Two facing jaws under a bolting mast's top plate steady the drill steel. This is one jaw; both are the same.

Datum: the drill's axis, x outwards, jaw open.
- A non-rotating piston carries the jaw on an M10 stud, 12 long, whose shoulder is at x = 59. It moves 25 inwards to a fixed stop.
- Closed: 19 hexagon steel, 22 over its corners, must turn freely, and a 26 coupling must hang on the jaws while another steel is added.
- Open: a round nut socket of 58 must pass.
- The jaws should lead a steel that stands off-centre into place.
- The plate above is 28 from the stud's axis.
- Stone dust and water; constant rubbing.
- 480 a year.

Three diameters fix the mouth: 22 has to turn, 26 has to hang and 58 has to pass. I make the closed seat 23.5 mm, between the first two. Its centre lies 25 mm out when open, so the stroke brings it onto the drill's axis, within 0.4 mm. A gap of 0.3 to 1.8 mm stays between the jaws when closed, so the piston's stop sets the bore.

Beside the seat the mouth opens at 45 degrees to about 32 mm. That guides a stray steel in, and it also makes room for the socket, which passes with at least 0.9 mm to spare at the tightest point.

The jaw is plasma-cut from 38.1 mm C45, which gives the steel a long bearing and still clears the plate above by 9 mm. The seat, mouth, front and back are milled, because a plasma cut is too rough for the small gap between the jaws. The back is tapped M10, 13 mm deep, and the whole jaw hardened against wear.

The thread doesn't fix the jaw's angle. To line the seat up with the drill, the jaw may have to be turned back from the shoulder by up to half a turn, 0.75 mm. With their backs at x = 59, two jaws have a gap of only 1 mm; turned back, they come 1.5 mm closer and meet before their stops. So I make the back 0.4 mm shorter, to x = 58.6. The gap then stays at least 0.3 mm, the bore lies between 22.8 and 24.3 mm, and the socket still passes with 0.9 mm to spare. I set the jaw in threadlocker on the stud, which keeps it from turning.

The part in FreeCAD (millimetres):

```python
"""Guide jaw. Open, two of them pass a nut socket of 58. At the end of their stroke they form a bush in which the steel, 22 over its corners, turns freely, and on which its coupling of 26 hangs."""

import math
import FreeCAD as App
import Part
from FreeCAD import Vector

T38 = 38.1
PITCH = {4: 0.7, 6: 1, 8: 1.25, 10: 1.5, 12: 1.75, 14: 1.5, 16: 2, 20: 2.5, 22: 1.5, 32: 1.5}  # M14 and M22 are ports to ISO 9974
CORE = {4: 3.3, 6: 5, 8: 6.8, 10: 8.5, 12: 10.2, 14: 12.5, 16: 14, 20: 17.5, 22: 20.5, 32: 30.5}  # tap drills
X = Vector(1, 0, 0)
JAW_X = (25.5, 58.6)  # the stud's shoulder is at 59; the 0.4 lets a jaw be turned back to line up and still keep its gap
JAW_STROKE = 25
JAW_SEAT = 23.5


def bore(shape, at, way, d, depth):
    return shape.cut(Part.makeCylinder(d / 2, depth, at, way))


def tapped(shape, at, way, d, depth):
    """A blind thread, and the core hole that runs on under it."""
    shape = bore(shape, at, way, d, depth)
    return bore(shape, at, way, CORE[d], depth + 3 * PITCH[d])


touch = JAW_SEAT / 2 * math.sin(math.radians(45))

part = Part.makeBox(JAW_X[1] - JAW_X[0], 56, T38, Vector(JAW_X[0], -28, -T38 / 2))
part = part.makeFillet(3, [e for e in part.Edges if e.BoundBox.ZLength > T38 / 2])

# the seat, and the flanks that run out from it at 45 degrees
z = -T38 / 2
p1 = Vector(JAW_STROKE, -2 * touch, z)
p2 = Vector(JAW_STROKE + touch, -touch, z)
p3 = Vector(JAW_STROKE + JAW_SEAT / 2, 0, z)
p4 = Vector(JAW_STROKE + touch, touch, z)
p5 = Vector(JAW_STROKE, 2 * touch, z)
seat = Part.Wire([
    Part.LineSegment(p1, p2).toShape(),
    Part.Arc(p2, p3, p4).toShape(),
    Part.LineSegment(p4, p5).toShape(),
    Part.LineSegment(p5, p1).toShape(),
])
part = part.cut(Part.Face(seat).extrude(Vector(0, 0, T38)))

part = tapped(part, Vector(JAW_X[1], 0, 0), -X, 10, 13)

result = part
Part.show(result)
```
